The oven comes with one tray for roasting and for catching drips. It stands on a wire rack.

- The rack's wires are 3 mm thick, run front to back at 39 mm pitch, and offer a flat area 550 wide and 420 deep.
- It should hold at least 1.5 L of liquid.
- The rack carries 100 N, tray and food together.
- Cooking heat to 290 °C, fat, acids and scouring; it is taken out before self-cleaning.
- People lift it with thick gloves, from the front or the sides.
- 20,000 a year.

Drawn steel with vitreous enamel stands fat, acid and scouring, and one draw makes a seamless pan. The sheet is 1 mm DC01EK, trimmed after drawing and then enamelled. It is the enamelling grade: on plain DC01 the enamel can flake off in fish-scales, here into the food.

The tray is 450 x 310 overall and 20 deep inside. At half depth the well measures 371 x 265 inside, so it holds 371 x 265 x 20, or about 1.9 L after its corners. The flat floor, 362 x 256 before its blends, spans several rack wires and cannot drop between them.

Walls lean 10 mm in their 20 mm height, and corners are rounded at 30 mm at the mouth and 20 mm at the floor, which helps the draw and the cleaning. The rim is 34 wide at the sides, for gloves, and 17 at front and back. Its outer edge steps down 3 mm, which stiffens the rim.

The model, in FreeCAD:

```python
"""Tray."""

from math import atan2, tan
import FreeCAD as App
import Part
from FreeCAD import Vector

T = 1  # sheet thickness
TRAY_W = 450
TRAY_D = 310
TRAY_H = 20


def oblong(w, h, r, z):
    x, y = w / 2 - r, h / 2 - r
    corners = [(x, y, 0), (-x, y, 90), (-x, -y, 180), (x, -y, 270)]
    arcs = [
        Part.makeCircle(r, Vector(cx, cy, z), Vector(0, 0, 1), a, a + 90)
        for cx, cy, a in corners
    ]
    edges = []
    for arc, following in zip(arcs, arcs[1:] + arcs[:1]):
        start = arc.valueAt(arc.LastParameter)
        end = following.valueAt(following.FirstParameter)
        edges += [arc, Part.makeLine(start, end)]
    return Part.Wire(edges)


def emboss(body, w, h, r, run, level, to, skin, blend):
    """Raises or sinks a press tool from an oblong foot at level to its crest, inset by run. skin: 0 under the sheet, T on it."""
    grow = skin * tan(atan2(to - level, run) / 2)
    rims = [
        oblong(w + 2 * d, h + 2 * d, r + d, z + skin)
        for d, z in ((grow, level), (grow - run, to))
    ]
    form = Part.makeLoft(rims, True, True)
    body = body.fuse(form) if to > level else body.cut(form)
    for z, convex in ((level, to < level), (to, to > level)):
        rim = App.BoundBox(
            -w / 2 - 1, -h / 2 - 1, z + skin - 0.01,
            w / 2 + 1, h / 2 + 1, z + skin + 0.01,
        )
        edges = [e for e in body.Edges if rim.isInside(e.CenterOfMass)]
        body = body.makeFillet(blend + (skin if convex else T - skin), edges)
    return body


def tray_tool(skin):
    tool = Part.makeBox(540, 400, 30 + TRAY_H - 3 + skin, Vector(-270, -200, -30))
    tool = emboss(tool, TRAY_W - 6, TRAY_D - 6, 37, 3, TRAY_H - 3, TRAY_H, skin, blend=2)
    return emboss(tool, 382, 276, 30, 10, TRAY_H, 0, skin, blend=6)


trim = Part.Face(oblong(TRAY_W, TRAY_D, 40, -100)).extrude(Vector(0, 0, 200))

under, over = tray_tool(0), tray_tool(T)
result = over.cut(under).common(trim)
Part.show(result)
```
